- Carries the bat of a toy robot on the servo's output; a child fits and removes it. Yearly need: 20,000.
- Datum: output axis; z 0 on the end of the output gear's neck, which is 6.1 mm across.
- Drive: a shaft 4.3 mm round, 3.4 mm over two flats that lie square to the bat. It rises through z 0 to 12.2. The fit should hold by friction, at 10 to 20 N.
- Bat: a kit beam 7.8 mm wide, underside at z 6.2. Its first sockets lie 8, 16 and 24 mm from the axis and take studs 4.88 mm across and 1.8 mm high.
- Fixed bricks rise to z 0 from about 27.6 mm out, and the swinging parts must pass over them.
- Worst load: a hand pushes the bat's tip sideways, 84 mm out, with 6.4 N. That is 0.54 N m.

A forced bat tries to spread the shaft's socket, so the crank is tough PC. It is injection moulded, parted at the arm's underside and fed at its side.

The arm is one kit plate thick, 3.2 mm, and 7.8 mm wide like the bat. A 7 mm hub hangs 3 mm below it. Together they put the bat at 6.2 mm and lift the arm 3 mm over the fixed bricks.

The socket runs through both, 6.2 mm long. Its flats take the torque with 0.04 mm of play. Two lands, 0.8 mm wide, grip the round sides with 0.03 mm of interference, so the friction depends on a small, easily corrected part of the tool.

Three studs hold the bat. The push at its tip acts 68 mm from the middle stud, so the outer two resist it with opposite forces of 6.4 x 68 / 16 = 27 N each. The arm is hollowed below the studs to keep its walls even.

The part in FreeCAD (millimetres):

```python
"""Crank. Here z 0 is the arm's underside, 3 mm above the brief's z 0; the hub reaches down to that."""

import math
import FreeCAD as App
import Part
from FreeCAD import Vector

DRAFT, CHAMFER = 0.5, 0.3
PITCH = 8
PLATE_H = 3.2
PLAY = 0.2
STUD_D, STUD_H, STUD_BORE, LEAD_IN = 4.88, 1.8, 2.8, 0.2
BRICK_WALL = 1.5
POST_D = 3.2
SOCKET_H = 2.1
CRANK_STUDS, CRANK_HUB_D, CRANK_HUB_H = 3, 7, 3
SHAFT_D = 4.3
SHAFT_FLATS = 3.4
SOCKET_PLAY = 0.14
FLATS_PLAY = 0.04
LAND_W = 0.8
CRANK_GRIP = 0.03
ORIGIN = [(0, 0)]
Z_AXIS = Vector(0, 0, 1)


def span(studs):
    return studs * PITCH - PLAY


def grid(nx, ny, x=0, y=0):
    return [(x + (i - (nx - 1) / 2) * PITCH, y + (j - (ny - 1) / 2) * PITCH) for i in range(nx) for j in range(ny)]


def prism(points, direction):
    return Part.Face(Part.makePolygon(points + points[:1])).extrude(direction)


def tapered_slot(length, width, height, draft):
    """A slot from the origin along x that narrows upward by the draft."""
    r = width / 2
    top = r - height * math.tan(math.radians(draft))
    middle = prism([Vector(0, -r, 0), Vector(0, r, 0), Vector(0, top, height), Vector(0, -top, height)],
                   Vector(length, 0, 0))
    end = Part.makeCone(r, top, height, Vector(0, 0, 0), Z_AXIS, 180)
    near = end.rotated(Vector(0, 0, 0), Z_AXIS, 90)
    far = end.rotated(Vector(0, 0, 0), Z_AXIS, -90).translated(Vector(length, 0, 0))
    return middle.multiFuse([near, far]).removeSplitter()


def straight_slot(x1, x2, width, height):
    r = width / 2
    outline = [
        Part.LineSegment(Vector(x1, -r, 0), Vector(x2, -r, 0)),
        Part.Arc(Vector(x2, -r, 0), Vector(x2 + r, 0, 0), Vector(x2, r, 0)),
        Part.LineSegment(Vector(x2, r, 0), Vector(x1, r, 0)),
        Part.Arc(Vector(x1, r, 0), Vector(x1 - r, 0, 0), Vector(x1, -r, 0)),
    ]
    return Part.Face(Part.Wire([c.toShape() for c in outline])).extrude(Vector(0, 0, height))


def peg(d, z, height, at=ORIGIN, draft=DRAFT):
    """Round bosses or holes that start at z and narrow by the draft, upward or (negative height) downward; with a negative draft they widen."""
    way = Vector(0, 0, 1 if height > 0 else -1)
    h = abs(height)
    if draft:
        boss = Part.makeCone(d / 2, d / 2 - h * math.tan(math.radians(draft)), h, Vector(0, 0, 0), way)
    else:
        boss = Part.makeCylinder(d / 2, h, Vector(0, 0, 0), way)
    return [boss.translated(Vector(x, y, z)) for x, y in at]


def studs(z, at, hollow=False):
    stud = Part.makeCylinder(STUD_D / 2, STUD_H)
    stud = stud.makeChamfer(LEAD_IN, [e for e in stud.Edges if e.CenterOfMass.z > STUD_H - 0.01])
    if hollow:
        stud = stud.cut(Part.makeCylinder(STUD_BORE / 2, STUD_H + 2, Vector(0, 0, -1)))
    return [stud.translated(Vector(x, y, z)) for x, y in at]


def shaft(z, height, d=SHAFT_D, flats=SHAFT_FLATS):
    rod = Part.makeCylinder(d / 2, height, Vector(0, 0, z))
    return rod.common(Part.makeBox(flats, 2 * d, height + 2, Vector(-flats / 2, -d, z - 1)))


def socket(z, height, grip):
    loose = shaft(z, height, SHAFT_D + SOCKET_PLAY, SHAFT_FLATS + FLATS_PLAY)
    lands = Part.makeBox(LAND_W, 2 * SHAFT_D, height + 2, Vector(-LAND_W / 2, -SHAFT_D, z - 1))
    return loose.cut(lands).fuse(shaft(z, height, SHAFT_D - grip)).removeSplitter()


def socket_mouth(z, way):
    """The lead-in of a socket that runs from z upward (way 1) or downward (-1)."""
    d = SHAFT_D + SOCKET_PLAY + CHAMFER
    half = (SHAFT_FLATS + SOCKET_PLAY + CHAMFER) / 2
    depth = 2 * CHAMFER
    inset = depth * math.tan(math.radians(25))
    cone = Part.makeCone(d / 2, d / 2 - inset, depth, Vector(0, 0, z), Vector(0, 0, way))
    end = z + way * depth
    flats = prism([Vector(-half, -d, z), Vector(half, -d, z), Vector(half - inset, -d, end), Vector(inset - half, -d, end)],
                  Vector(0, 2 * d, 0))
    return cone.common(flats)


arm = CRANK_STUDS * PITCH
crank = tapered_slot(arm, span(1), PLATE_H, DRAFT)
crank = crank.cut(straight_slot(PITCH, arm, span(1) - 2 * BRICK_WALL, SOCKET_H))
crank = crank.multiFuse(
    peg(POST_D, 0, SOCKET_H, grid(CRANK_STUDS - 1, 1, (arm + PITCH) / 2), 0)
    + studs(PLATE_H, grid(CRANK_STUDS, 1, (arm + PITCH) / 2), hollow=True)
    + peg(CRANK_HUB_D, 0, -CRANK_HUB_H)
).removeSplitter()
crank = crank.cut(socket(-CRANK_HUB_H, CRANK_HUB_H + PLATE_H, CRANK_GRIP))
crank = crank.cut(socket_mouth(-CRANK_HUB_H, 1))

result = crank.removeSplitter()
Part.show(result)
```
